We need the central body of a tracked crate carrier, 40 a year. It hangs between the tracks and holds batteries and drives; the lift stands on it. Measure from its underside, its front edge and the centreline.

- End plates close it at 0 and 1,077 mm.
- Track inner edges are at ±185, their tops at 200 up.
- Two lift rails, 25 wide, have their outer faces at ±197 and their undersides 235.5 up. They bring down 200 kg plus the deck.
- Drive axis: 885 back, 78 up. A 76 mm bearing housing passes through each side, with four M10 bolts on a 100 mm circle. Track pull is 2.1 kN a side.
- The motors lie ahead of that axis and need cooling air.
- The battery tray is 268 wide and centred 403 back; its two M8 clamp rods stand at ±45.
- Battery cables and a 15 mm loom run along the floor and a hose along the left wall; all need clips.

Expect mud, spray and washing.

The rails stand wider than the gap between the tracks, so the section is a trough with flanges folded outward above them. One sheet of S235, 3.04 mm thick, is laser-cut and folded four times; no special die is needed. The trough is 340 wide, 15 clear of each track. Its flanges reach ±197, so each rail can lie on one, and the 235 mm depth makes the walls stiff beams under them.

Both walls get the same holes for drive and vent. The housing passes through 77.5 mm, with 0.75 to spare all round for weld distortion, and its bolts through 12 mm. The walls alone are too thin for the track pull. It acts at the sprocket, 105 outside the wall, and so bends the sheet with 2.1 x 105 = 220 N m. Shared between the sheet ahead of the housing and behind it, that is about 300 MPa even over the full 235 depth, and S235 yields at 235. So an 8 mm doubler, 192 long, is asked of its own designer, to be welded outside each wall round the housing, down to the floor and, behind the vent, up to the flange. Ahead of the housing it is only 162 high, to stay below the vent, and there it carries its half of the moment, 110 N m, by itself at 110,000 / (162 x 8² / 6) = 64 MPa. It leaves 7 of the 15 mm to the track. A 200 x 36 vent sits above the drives, 190 up, away from the wet floor. But the track's upper run passes 15 mm from it, and the bare opening would let mud in: a 216 x 52 screen of 1.5 mm sheet with 1.6 mm slots, to be welded behind each vent, is asked of its designer too. It laps the opening by 8 all round, and its 32 slots, 42 long, leave about 30% of it free for air. Doublers and screens are pieces of their own, so this model has only the openings that they fit.

The floor has 9 mm holes for the clamp rods, 6 mm holes for press-in clip studs and four 12 mm drains near its corners. Two more stud holes in the left wall hold the hose. The inside bend radius is 3.5. The tub is painted once it is welded, as bare S235 would rust here.

The part in CadQuery (millimetres):

```python
"""Tub. Its origin is at the underside, in the middle of the front edge."""

import cadquery as cq

SIDES = (1, -1)  # left, right
CLEAR = {3: 3.2, 4: 4.5, 6: 6.6, 8: 9, 10: 11, 12: 13}
T_TUB = 3.04
T_BEAM = 4.76
SPROCKET_Y, SPROCKET_Z = 1048, 228
TUB_W, TUB_LOW, TUB_R = 340, 150, 3.5
TUB_FRONT, TUB_REAR = 160, 1245
VENT_Y, VENT_Z, VENT = 940, 340, (200, 36)
DRIVE_PCD = 100
HOUSING_D = 76
BASE_Z = 410
RAIL = (25, 50, T_TUB)
RAIL_X = 197
GLIDE_D = 43
TUB_TOP = BASE_Z - GLIDE_D / 2 - RAIL[2]
BATTERY_Y = 566
CLAMP_RODS = 90
CLIP_STUD = (6, 15)
CLIP_REACH = {10: 14.5, 12: 15, 15: 16}  # from the cable to the stud, by the cable's diameter
BATTERY_CABLE = 10
LOOM_D = 15
HOSE_D = 12
HOSE_Z, HOSE_CLIPS, LOOM_Y = 292, (450, 710), 1060
FLOOR_RUNS = {"plus": (-47, 1, (890, 1015)), "minus": (-18, -1, (915, 1040))}  # x, side of the studs, their y

HOSE_STUD_Z = HOSE_Z + CLIP_REACH[HOSE_D]
FLOOR_STUDS = [(CLIP_REACH[LOOM_D], LOOM_Y), *((x + side * CLIP_REACH[BATTERY_CABLE], y) for x, side, ys in FLOOR_RUNS.values() for y in ys)]

x, high, length, front = TUB_W / 2, TUB_TOP - TUB_LOW - T_TUB, TUB_REAR - TUB_FRONT - T_TUB - T_BEAM, TUB_FRONT + T_TUB
inner = x - T_TUB

# folded sheet
tub = (
    cq.Workplane("XZ")
    .polyline([
        (-RAIL_X, high), (-x, high), (-x, 0), (x, 0), (x, high), (RAIL_X, high),
        (RAIL_X, high + T_TUB), (inner, high + T_TUB), (inner, T_TUB),
        (-inner, T_TUB), (-inner, high + T_TUB), (-RAIL_X, high + T_TUB),
    ])
    .close()
    .extrude(-length)
)
bends = [
    (x, high, TUB_R),
    (inner, high + T_TUB, TUB_R + T_TUB),
    (inner, T_TUB, TUB_R),
    (x, 0, TUB_R + T_TUB),
]
for s in SIDES:
    for a, z, r in bends:
        tub = tub.edges(cq.selectors.NearestToPointSelector((s * a, length / 2, z))).fillet(r)

# cooling air for the motors
vent = (
    cq.Workplane("XY")
    .box(2 * TUB_W, *VENT)
    .edges("|X")
    .fillet(12)
    .translate((0, VENT_Y - front, VENT_Z - TUB_LOW))
)
drive = (
    cq.Workplane("YZ", origin=(0, SPROCKET_Y - front, SPROCKET_Z - TUB_LOW))
    .circle(HOUSING_D / 2 + 0.75)
    .polarArray(DRIVE_PCD / 2, 45, 360, 4)
    .circle(CLEAR[10] / 2 + 0.5)
    .extrude(TUB_W, both=True)
)
hose_studs = (
    cq.Workplane("YZ", origin=(x, 0, 0))
    .pushPoints([(y - front, HOSE_STUD_Z - TUB_LOW) for y in HOSE_CLIPS])
    .circle(CLIP_STUD[0] / 2)
    .extrude(-T_TUB)
)
floor_holes = (
    cq.Workplane("XY")
    .pushPoints([(a, y - front) for a, y in FLOOR_STUDS])
    .circle(CLIP_STUD[0] / 2)
    .pushPoints([(s * CLAMP_RODS / 2, BATTERY_Y - front) for s in SIDES])
    .circle(CLEAR[8] / 2)
    .pushPoints([(s * 140, y) for s in SIDES for y in (30, length - 30)])
    .circle(6)  # drains
    .extrude(T_TUB)
)

result = tub.cut(vent).cut(drive).cut(hose_studs).cut(floor_holes)
```
